A prosthetic wrist is locked at five angles by one sliding part, which a collar pulls toward the elbow by at most 2.5 mm to free it. Heights are from the bending axis: the rocker above has a 12 mm radius and two cheeks, 4.3 to 10 mm either side of centre, with notches 1.8 mm wide and straight down to a 10.5 mm radius; the fixed ears, 10.1 to 17 mm out, have guide windows 8.1 mm wide from -17 to -4.5 mm and hold 3 mm pins at ±14.2 mm; two 3.6 mm springs push up from below at ±7.8 mm. The collar has a 48.7 mm bore and pulls by M2 screws at ±21.7 mm from lugs whose tops lie at -13.2 mm, four supply and signal wires pass through the centre, the locked joint must hold 38 N m, and yearly need is 200.

38 N m at about 11 mm radius is 3.4 kN on the tooth, so I use 420 stainless, milled, hardened to a yield of 880 MPa and ground. The tooth is 1.7 mm wide and meets 5.7 mm of each cheek: 3,400 / 19.4 mm² = 175 MPa in shear. It enters the notches by 1.5 mm, so 1 mm of the travel is left once it is free.

The body is 8 mm wide with flat sides, which keep it from rolling. It stays 10 mm tall in the ears, where the height and two greased pins stop it cocking, and is cut down under the rocker. The ends thin to 4 mm tabs, tapped M2 for the collar.

A 4.4 mm eye lets the wires through and leaves webs of 1.8 mm. They are the weak spot, with an estimated 600 MPa at full load, still to be tested.

The part in CadQuery (millimetres):

```python
"""Lock bar. Its flat sides keep it from rolling, and its tall ends, greased on two pins, from cocking. The tooth is free after 1.5 of its 2.5 mm."""

import cadquery as cq

PIVOT_D = 3
FREE = 0.03
LEAD_IN = 0.3
NOTCH_R = 10.5
ROCKER_GAP = 8.6
YOKE_W = 34
YOKE_FLOOR = -17
LOCK_W = 8
LOCK_H = 10
LOCK_CORNER = 1
LOCK_LENGTH = 47.5
LOCK_TRAVEL = 2.5
LOCK_TOOTH = 1.7
LOCK_SHOULDER, LOCK_WAIST, LOCK_TAB, LOCK_EYE_D = -12.15, 23.2, (-13.2, -9.2), 4.4
GUIDE_PIN_X = 14.2
LOCK_SCREW_X, LOCK_SPRING_X, LOCK_SPRING_SEAT, LOCK_SPRING_SINK = 21.7, 7.8, 4, 0.4


def block(x, y, z):
    """A box between two values on each axis; one number is a width about 0."""
    spans = [s if isinstance(s, tuple) else (-s / 2, s / 2) for s in (x, y, z)]
    center = tuple(sum(s) / 2 for s in spans)
    return cq.Workplane("XY").box(*(abs(b - a) for a, b in spans)).translate(center)


LOCK_Z = YOKE_FLOOR + LOCK_TRAVEL

bar = (
    block(LOCK_LENGTH, LOCK_W, (LOCK_Z, LOCK_Z + LOCK_H))
    .edges("|X")
    .fillet(LOCK_CORNER)
    .cut(block(LOCK_WAIST, 10, (-NOTCH_R, 0)))
    .faces("<Z")
    .workplane(origin=(0, 0, 0))
    .hole(LOCK_EYE_D)  # way for the wires
    .cut(block(ROCKER_GAP - 0.6, 10, (LOCK_SHOULDER, 0)))
)
bar = bar.edges("%CIRCLE").edges(cq.selectors.RadiusNthSelector(-1)).chamfer(LEAD_IN)

for way in (1, -1):
    bar = bar.cut(block(LOCK_WAIST, (way * LOCK_TOOTH / 2, way * 5), (LOCK_SHOULDER, 0)))  # these leave the tooth
    for beyond in ((LOCK_Z, LOCK_TAB[0]), (LOCK_TAB[1], 0)):
        bar = bar.cut(block((way * YOKE_W / 2, way * LOCK_LENGTH), 10, beyond))

bar = (
    bar.faces("<Z")
    .workplane(origin=(0, 0, 0))
    .pushPoints([(LOCK_SPRING_X, 0), (-LOCK_SPRING_X, 0)])
    .hole(LOCK_SPRING_SEAT, LOCK_SPRING_SINK)
    .faces("<Z")
    .workplane(origin=(0, 0, 0))
    .pushPoints([(GUIDE_PIN_X, 0), (-GUIDE_PIN_X, 0)])
    .hole(PIVOT_D + FREE)
    .faces("<Z")
    .workplane(origin=(0, 0, 0))
    .pushPoints([(LOCK_SCREW_X, 0), (-LOCK_SCREW_X, 0)])
    .hole(2)
)

result = bar
```
